The owner steers a pool robot by sliding one end of its handle to one of five places. This piece must hold the chosen place, yet give way to a push of roughly 15 N.

The handle ends in a round acetal cup, 21 mm across and 7 mm long, that slides on a straight line. Take its middle position as the datum. The five places are at 0, ±15.7 and ±31.4 mm, and the slot that guides it ends at ±33 mm.

The piece lies in a plastic box round the cup. The box reaches ±47.3 mm along the slide, 17.4 mm below the cup's axis and 11.5 mm above it. It is 10.6 mm deep along that axis, and its corners have a 1.5 mm radius. Chlorinated water fills it. One per robot, 10,000 a year.

A rubber profile can be spring and detent at once, with nothing to corrode. The outline is the same through its whole depth, so a steel-rule die cuts it from 10 mm EPDM sheet.

Five hollows of 10.6 mm radius take the 21 mm cup. Crests 1.8 mm above their bottoms separate them, with 30° flanks, and the cup must squash the rubber to pass. Under each hollow, 6.8 mm of rubber remains to yield. The 15 N is an estimate, to be tried with the chosen hardness.

At each end, a 5 mm wide post rises to the box's roof. The posts keep the strip down in the box without glue. They also meet the cup at 31.8 mm of travel, before it reaches the hard end of the slot.

The part in FreeCAD (millimetres):

```python
"""Detent strip. The pivot squeezes over its crests at about 15 N, and so keeps the skew that a hand has set"""

import math
import FreeCAD as App
import Part
from FreeCAD import Vector

CUP_R = 10.5
DETENT_PITCH = 15.7
DETENT_RISE = 1.8
DETENT_T = 10
SLOT_ROOM = (47.3, -17.4, 11.5, 10.6)
SLOT_CORNER = 1.5


def poly(points):
    """A polygon; a point's third number is its own corner radius."""
    corners, arcs, ends = [Vector(x, y, 0) for x, y, _ in points], [], []
    for k, corner in enumerate(corners):
        radius = points[k][2]
        a = (corners[k - 1] - corner).normalize()
        b = (corners[(k + 1) % len(corners)] - corner).normalize()
        half = a.getAngle(b) / 2
        reach = radius / math.tan(half)
        start, end = corner + a * reach, corner + b * reach
        middle = corner + (a + b).normalize() * (radius / math.sin(half) - radius)
        ends.append((start, end))
        arcs.append(Part.Arc(start, middle, end).toShape())
    edges = []
    for k, arc in enumerate(arcs):
        edges += [Part.LineSegment(ends[k - 1][1], ends[k][0]).toShape(), arc]
    return Part.Face(Part.Wire(edges))


def slope(degrees):
    return math.tan(math.radians(degrees))


def mirrored(points):
    return points + [(-p[0], *p[1:]) for p in points[::-1]]


def detent_outline():
    """Five hollows for the pivot's cup, between two posts that stand in the slot cover."""
    x, floor, top, _ = SLOT_ROOM
    r = CUP_R + 0.1
    apex, crest = -r / math.cos(math.radians(30)), DETENT_RISE - r
    half, post = (crest - apex) / slope(30), 2 * DETENT_PITCH + r + 0.3
    hollows = [p for k in range(-2, 3) for p in ((k * DETENT_PITCH - half, crest, 0.5), (k * DETENT_PITCH, apex, r), (k * DETENT_PITCH + half, crest, 0.5))]
    right = [(post, crest, 1), (post, top, 1), (x, top, SLOT_CORNER), (x, floor, SLOT_CORNER)]
    return (hollows + mirrored(right))[::-1]


strip = poly(detent_outline()).extrude(Vector(0, 0, DETENT_T))

result = strip
Part.show(result)
```
